A gripper's fingertip is kept square to the palm by a linkage that ends in this lever. It normally rests against the underside of the last phalanx, and swings away from it by up to 92° when the tip curls round work. Datum: the last joint's axis; x to the finger's back, y up, z across; mm.
- Journal: 6.97 mm, z −2.7 to −8.3; the phalanx's lug stands at z −8.4.
- Rest: a flat roof at y 5.4, over the lever.
- Coupler: 3 mm pin at radius 12.7, 4° below the x axis, in a fork 3.2 wide centred on z −4.25.
- A spring of 0.8 mm wire pulls the lever to its rest. Its hooked end enters at x 6.08, y −2.68, parallel to z, and needs 1.2 mm.
- A knock on the tip puts up to 250 N on the coupler.
- 600 a year, greased, dry indoor air.

Stiffness at the rest decides how square the tip stays, so the lever touches the roof with a flat and not with a round. The flat lies 5.4 mm above the axis and runs from 4.5 to 7 mm behind it. The hub itself has a radius of 5.2 mm and stays 0.2 mm clear, so only the heel bears.

The knock's 250 N at 12.7 mm is at most 3.2 N m. Taken at the middle of the heel, 5.75 mm out, that is about 550 N on 2.5 × 3 mm, or 74 MPa. Aluminium 7075-T6 carries it with a wide margin, and I mill the outline and holes together.

The plate is 3 mm thick for the coupler's fork. A boss lengthens the bore to 5.55 mm so that the lever does not rock. The spring's hook goes into a 1.2 mm through hole, 2.5 mm of metal away from the bore.

The part in build123d (millimetres):

```python
"""Top lever. Its flat heel rests under the distal phalanx."""

from math import acos, atan2, cos, degrees, dist, radians, sin, tan
from typing import NamedTuple
from build123d import *

TOP_LEVER = (12.7, -4)
LEVER_IN = 2.75
LEVER_OUT = 5.75
LEVER_BOSS = 8.3
LEVER_END = 4
BOSS_R = 4.7
LINK_PIN = 3
EDGE = 0.3
ROOF_Y = 5.4
TOP_COIL_R = 4.8
SLEEVE_D = 7
LEG_HOLE = 1.2
PITCH = {2: 0.4, 2.5: 0.45, 2.845: 0.635, 3: 0.5, 3.505: 0.794, 4: 0.7, 5: 0.8, 8: 1, 10: 0.75, 12: 1}
FREE = 0.03
X, Y, Z = Vector(1, 0, 0), Vector(0, 1, 0), Vector(0, 0, 1)


def polar(r, angle, origin=(0, 0)):
    return origin[0] + r * cos(radians(angle)), origin[1] + r * sin(radians(angle))


def heading(p, q):
    return degrees(atan2(q[1] - p[1], q[0] - p[0]))


def outline(corners, radius=0, mirrored=False):
    """A polygon with rounded corners: (x, y), or (x, y, radius). Mirrored, the corners are its right half."""
    corners = [(c[0], c[1], c[2] if len(c) > 2 else radius) for c in corners]
    if mirrored:
        corners += [(-x, y, r) for x, y, r in corners[::-1] if x]
        corners = [c for c in corners if c[0] or c[2]]
    if sum(p[0] * q[1] - q[0] * p[1] for p, q in zip(corners, corners[1:] + corners[:1])) < 0:
        corners.reverse()
    with BuildSketch() as sketch:
        Polygon(*[c[:2] for c in corners], align=None)
        for x, y, r in corners:
            if r:
                fillet(sketch.vertices().sort_by_distance((x, y, 0))[0], r)
    return sketch.sketch


def belt(*discs):
    """The taut outline round discs (centre, radius), listed anticlockwise."""
    sides = [heading(p, q) - degrees(acos((r - s) / dist(p, q))) for (p, r), (q, s) in zip(discs, discs[1:] + discs[:1])]
    with BuildSketch() as sketch:
        with BuildLine():
            for k, (p, r) in enumerate(discs):
                q, s = discs[(k + 1) % len(discs)]
                CenterArc(p, r, sides[k - 1], (sides[k] - sides[k - 1]) % 360)
                Line(polar(r, sides[k], p), polar(s, sides[k], q))
        make_face()
    return sketch.sketch


def prism(sketch, axis, start, end, mode=Mode.ADD):
    """Extrudes a sketch along X (drawn as y, z), Y (drawn as x, z) or Z (drawn as x, y)."""
    plane = {"X": Plane.YZ.offset(start), "Y": Plane.XZ.offset(-start), "Z": Plane.XY.offset(start)}[axis]
    extrude(plane * sketch, amount=abs(end - start), dir={"X": X, "Y": Y, "Z": Z}[axis] * (1 if end > start else -1), mode=mode)


def disc(radius, centre=(0, 0)):
    with BuildSketch() as sketch:
        with Locations(centre):
            Circle(radius)
    return sketch.sketch


def spin(profile, mode=Mode.ADD, at=Plane.XY):
    """Revolves a half section (radius, z) about the z of a plane."""
    revolve(at * (Plane.XZ * outline(profile)), Axis(at.origin, at.z_dir), mode=mode)


def eased(shape, low, high, square=None):
    """Adds a plate whose chamfered edges lead it into a fork; within the sketch 'square' they stay sharp."""
    with BuildPart() as plate:
        prism(shape, "Z", low, high)
        chamfer(plate.faces().filter_by(Plane.XY).edges(), EDGE)
        if square:
            prism(shape & square, "Z", low, high)
    add(plate.part)


class Drilling(NamedTuple):
    """A hole from its mouth along a direction: drilled, reamed or tapped, with a countersink or a counterbore (diameter, depth)."""
    at: tuple
    along: Vector
    d: float
    depth: float
    cut: str = "drill"
    blind: bool = False
    sink: float = 0
    seat: tuple = ()

    @property
    def pilot(self):
        return round(20 * {"drill": self.d, "ream": self.d - 0.2, "tap": self.d - PITCH.get(self.d, 0)}[self.cut]) / 20

    @property
    def pilot_depth(self):
        return self.depth + self.blind * {"drill": 0, "ream": 0.8, "tap": 2 * PITCH.get(self.d, 0)}[self.cut]


def reamed(at, along, d, depth, blind=False):
    return Drilling(at, along, d, depth, "ream", blind, sink=round(2 * d) / 2 + 2 * EDGE)


def drill(holes):
    for h in holes:
        r = h.d / 2
        mouth = [(h.seat[0] / 2, 0), (h.seat[0] / 2, h.seat[1]), (r, h.seat[1])] if h.seat else [(h.sink / 2, 0), (r, h.sink / 2 - r)] if h.sink else [(r, 0)]
        end = [(h.pilot / 2, h.depth), (h.pilot / 2, h.pilot_depth)] * (h.blind and h.cut != "drill")
        point = h.pilot_depth + h.blind * h.pilot / 2 / tan(radians(70))
        spin([(0, 0), *mouth, (r, h.depth), *end, (0, point)], Mode.SUBTRACT, Plane(h.at, z_dir=h.along))


LEVER_T = LEVER_OUT - LEVER_IN


def lever_holes(side, bore, *ends):
    """The bore on the sleeve or hub and the eyes for the link pins, from the side of the boss."""
    return [reamed((0, 0, side * LEVER_BOSS), -side * Z, bore, LEVER_BOSS - LEVER_IN),
            *[reamed((*end, side * LEVER_OUT), -side * Z, LINK_PIN + FREE, LEVER_T) for end in ends]]


TOP_END = polar(*TOP_LEVER)
HOOK_LEG, HOOK_R, HOOK_LEAVES = 3.4, 1.2, 20
HOOK_AT = polar(HOOK_LEG + HOOK_R, HOOK_LEAVES - 90, polar(TOP_COIL_R, HOOK_LEAVES))
TOP_LEVER_HOLES = [*lever_holes(-1, SLEEVE_D, TOP_END), Drilling((*HOOK_AT, -LEVER_OUT), Z, LEG_HOLE, LEVER_T)]
SQUARE_R = 8.5  # nearer to a boss than this, a lever's edges are not chamfered


def boss(radius, side):
    spin([(0, side * LEVER_IN), (radius, side * LEVER_IN), (radius, side * (LEVER_BOSS - EDGE)), (radius - EDGE, side * LEVER_BOSS), (0, side * LEVER_BOSS)])


shape = belt(((0, 0), ROOF_Y - 0.2), (TOP_END, LEVER_END), *[((x, ROOF_Y - 2), 2) for x in (7, 4.5)])
side = -1
holes = TOP_LEVER_HOLES
square = SQUARE_R

with BuildPart() as piece:
    eased(shape, side * LEVER_IN, side * LEVER_OUT, disc(square))
    boss(BOSS_R, side)
    drill(holes)

result = piece.part
```
